This is the carrier for the electronics inside a pressure cylinder with a 152 mm bore. Take the tube's axis and the front cap's inner face as datum. That face lies at the bottom of a recess 128 mm across and 15 deep, and has two M5 threads 24 mm to either side of the axis. A vent opens on the axis, and leads come through at three places: 52 mm to one side, and 26 mm to the other side, 45 above and below the axis. The carrier's far end takes a steadying disc by two M5 screws at the same spacing. Disc and plug use 32 of the 510 mm between the caps. The plug sits on the axis, and its leads, three of 3 mm, run on through the carrier's far end to the board. It carries a 130 x 96 mm board on pressed standoffs, with holes at 118 x 84, and a 2.9 kg cell pack, 270 x 102 x 68, with M4 threads at 220 x 70. Crane snatches double the weight. Four a year, in dry air.

Board and pack lie one behind the other on a folded tray, 470 mm long. It is 3 mm 5052 sheet, which folds without cracking and suits four pieces a year: laser-cut, then bent.

A flat 116 mm wide plate would sag about 5 mm under the doubled weight of the pack. Lips folded 18 mm down along both edges cut that to about 0.2 mm. Their corners reach 72 mm from the axis and clear the 76 mm bore radius.

The tray's top lies 25 mm below the axis, which centres the 68 mm pack fairly well in the tube. Each end turns up into an ear for the M5 screws. The ears are only 76 mm wide, so they pass between the leads, and a 14 mm hole in each keeps the vent open in front and lets the plug's leads through at the far end. Full width and lips start 24 mm in, beyond the cap's recess.

The board's holes are 4.2 mm for the standoffs, the pack's 4.5 mm.

The part in CadQuery (millimetres):

```python
"""Rack."""

import cadquery as cq

SIDES = (-1, 1)
CLEAR = {3: 3.4, 4: 4.5, 5: 5.5, 6: 6.6, 8: 9, 10: 11, 12: 13}
RACK_T, RACK_L, RACK_W, RACK_Z, RACK_NECK, RACK_LIP, RACK_SCREW = 3, 470, 116, -25, 76, 18, 24
RACK_EAR = 20
RACK_RELIEF = 24
RACK_VENT = 14
BOARD = (130, 96)
BOARD_X = 100
BOARD_INSET = 6
STANDOFF_D = 4.2
PACK_X = 315
PACK_SCREWS = (220, 70)


def corners(length, width, x=0):
    return [(x + i * length / 2, j * width / 2) for i in SIDES for j in SIDES]


def board_holes(size, x=0):
    return corners(size[0] - 2 * BOARD_INSET, size[1] - 2 * BOARD_INSET, x)


def tray_lips(start, end, width, z, lip):
    """A tray with its long edges folded down between start and end."""
    t = RACK_T
    centered = (False, True, False)
    inside = (
        cq.Workplane("XY")
        .box(end - start, width - 2 * t, lip, centered=centered)
        .edges("|X and >Z")
        .fillet(t)
        .translate((0, 0, -t))
    )
    return (
        cq.Workplane("XY")
        .box(end - start, width, lip, centered=centered)
        .edges("|X and >Z")
        .fillet(2 * t)
        .cut(inside)
        .translate((start, 0, z - lip))
    )


t, height = RACK_T, RACK_EAR - RACK_Z + RACK_T
inside = (
    cq.Workplane("XY")
    .box(RACK_L - 2 * t, RACK_NECK, height, centered=(False, True, False))
    .edges("|Y and <Z")
    .fillet(t)
    .translate((t, 0, t))
)
ends = (
    cq.Workplane("XY")
    .box(RACK_L, RACK_NECK, height, centered=(False, True, False))
    .edges("|Y and <Z")
    .fillet(2 * t)
    .cut(inside)
    .translate((0, 0, RACK_Z - t))
)
rack = ends.union(tray_lips(RACK_RELIEF, RACK_L - RACK_RELIEF, RACK_W, RACK_Z, RACK_LIP))
rack = (
    rack.copyWorkplane(cq.Workplane("XY"))
    .pushPoints(board_holes(BOARD, BOARD_X))
    .hole(STANDOFF_D)
    .pushPoints(corners(*PACK_SCREWS, PACK_X))
    .hole(CLEAR[4])
)
rack = (
    rack.copyWorkplane(cq.Workplane("YZ", origin=(RACK_L, 0, 0)))
    .pushPoints([(0, 0)])
    .hole(RACK_VENT)
    .rarray(2 * RACK_SCREW, 1, 2, 1)
    .hole(CLEAR[5])
)

result = rack
```
